An oval arm port, 180 x 250 mm, needs a ring on the chamber side of its pane to carry an inward-opening door; 200 a year. From port centre and gasket face, ten M4 cap screws pass toward the pane, 18 mm outside the opening at 45 degree steps round its ends; the door's sealing face lies 15 mm up, its sponge cord 8 mm outside the opening, its 117 mm knuckle on 6 mm pins 123 mm to one side, and an 8 mm latch shaft with hooks 45 mm above and below centre 134 mm to the other, both axes 22.5 mm up. Door and hooks stop after 90 degrees, on heels 13 mm long with faces 7.5 mm off the axes; the seal pushes back with 136 N, an M6 fitting serves the sleeve side, and the gas is damp at 37 °C.

One piece should hold seal face, hinge and latch, because their distances set the squeeze. At 200 a year a mould does not pay, so I rout it from ABS plate, then ream and tap it in a jig.

The ring is 13.5 mm thick, which leaves the door 1.5 mm off its face for the cord. Two hinge lugs and two latch posts rise to 30 mm, so both axes run through solid material.

Screw heads sink into 8 mm counterbores. These begin 14 mm outside the opening, so the cord, at 8 mm, meets an unbroken face.

A notch between the lugs has its wall 7.5 mm from the hinge axis, where the door's heel stops. Reliefs of 8.5 mm in its corners make room for the heel's square ends, which the round corners left by an 8 mm cutter would foul. The opposite edge stops the hooks in the same way. From there the M6 port is drilled through to the opening.

CAD program (build123d, mm):

```python
"""Inner ring."""

from math import cos, radians, sin
from build123d import *

STRAIGHT = 70
BORE_R = 90
FLANGE_R = 118
SCREW_R = 108
RING_T = 13.5
SEAL_GAP = 1.5
LEAF_T = 15
LEAF_Z = RING_T + SEAL_GAP
AXIS_Z = LEAF_Z + LEAF_T / 2
HINGE_X = -123
HEEL = 13
LUG_START = 58.7
LUG_END = 91
RING_SCREWS = [(round(SCREW_R * cos(radians(a)), 1), s * round(STRAIGHT / 2 + SCREW_R * sin(radians(a)), 1)) for s in (-1, 1) for a in (0, 45, 90, 135, 180)]
COUNTERBORE = 8.5
SHAFT_X = 134
SHAFT_D = 8
BEARING_YS = (70, 90)
PITCH = {3: 0.5, 4: 0.7, 5: 0.8, 6: 1, 10: 1.5}
CLEARANCE = {3: 3.4, 4: 4.5, 5: 5.5, 6: 6.6, 12: 12.5, 20: 20.5}
UP = (0, 0, 1)
FRONT = (0, -1, 0)
BACK = (0, 1, 0)
LEFT = (-1, 0, 0)
RIGHT = (1, 0, 0)
UNDER = (Align.CENTER, Align.CENTER, Align.MAX)
CUT, SIDES = Mode.SUBTRACT, (-1, 1)


def facing(way, x=0, y=0, z=0):
    """A place whose z points that way; on an upright face its y points up."""
    return Location(Plane((x, y, z), {BACK: LEFT, RIGHT: BACK, LEFT: FRONT}.get(way, RIGHT), way))


def spots(points, z=0, way=UP):
    return [facing(way, x, y, z) for x, y in points]


def grid(xs, ys):
    return [(x, y) for x in xs for y in ys]


def rect(x0, x1, y0, y1, r=0, mode=Mode.ADD):
    with Locations(((x0 + x1) / 2, (y0 + y1) / 2)):
        RectangleRounded(abs(x1 - x0), abs(y1 - y0), r, mode=mode) if r else Rectangle(abs(x1 - x0), abs(y1 - y0), mode=mode)


def oval(r, mode=Mode.ADD):
    SlotCenterToCenter(STRAIGHT, 2 * r, rotation=90, mode=mode)


def circles(points, d, mode=CUT):
    with Locations(*points):
        Circle(d / 2, mode=mode)


def blend(sketch, r, *points):
    """Rounds the corners of a sketch that lie nearest to the points."""
    fillet([sketch.vertices().sort_by_distance((*p, 0))[0] for p in points], r)


def drill(places, d, depth):
    with Locations(*places):
        Cylinder(d / 2, depth, align=UNDER, mode=CUT)


def tap(places, size, depth, core=None):
    """A blind thread, and the tap drill's hole beyond it."""
    drill(places, size, depth)
    drill(places, size - PITCH[size], core or depth + 2.5 * PITCH[size])


def make_ring(wing, corner):
    """A ring with two hinge lugs; the notch between them stops the leaf's heel at 90 degrees."""
    stop = HINGE_X + LEAF_T / 2
    with BuildPart() as p:
        with BuildSketch() as s:
            oval(FLANGE_R)
            rect(*wing, corner)
            rect(HINGE_X - HEEL, 0, -LUG_END, LUG_END, 5)
            blend(s, 6, *grid((-100,), (-LUG_END, LUG_END)), *grid((100,), wing[2:]))
            rect(-150, stop, -LUG_START, LUG_START, mode=CUT)
            circles([(stop, s * (LUG_START - 4.25)) for s in SIDES], 8.5)  # corner reliefs
            oval(BORE_R, CUT)
        extrude(amount=RING_T)
        with BuildSketch():
            for s in SIDES:
                rect(HINGE_X - HEEL, HINGE_X + 10, s * LUG_START, s * LUG_END, 5)
        extrude(amount=LEAF_Z + LEAF_T)
        drill([facing(BACK, HINGE_X, LUG_END, AXIS_Z)], 6, 2 * LUG_END)
    return p.part


HEEL_STOP = SHAFT_X - LEAF_T / 2
PURGE = facing(RIGHT, HEEL_STOP, 0, RING_T / 2)

with BuildPart() as p:
    add(make_ring((0, SHAFT_X + 10, -BEARING_YS[1], BEARING_YS[1]), 5))
    with BuildSketch():
        rect(HEEL_STOP, 170, -BEARING_YS[0], BEARING_YS[0], 4.5)
    extrude(amount=RING_T, mode=CUT)
    with BuildSketch():
        for s in SIDES:
            rect(SHAFT_X - 11, SHAFT_X + 10, s * BEARING_YS[0], s * BEARING_YS[1], 5)
    extrude(amount=LEAF_Z + LEAF_T)
    drill([facing(BACK, SHAFT_X, BEARING_YS[1], AXIS_Z)], SHAFT_D + 0.2, 2 * BEARING_YS[1])
    drill(spots(RING_SCREWS, RING_T), 8, COUNTERBORE)
    drill(spots(RING_SCREWS, RING_T), CLEARANCE[4], RING_T)
    tap([PURGE], 6, 14, core=40)  # sleeve vacuum and gas

result = p.part
```
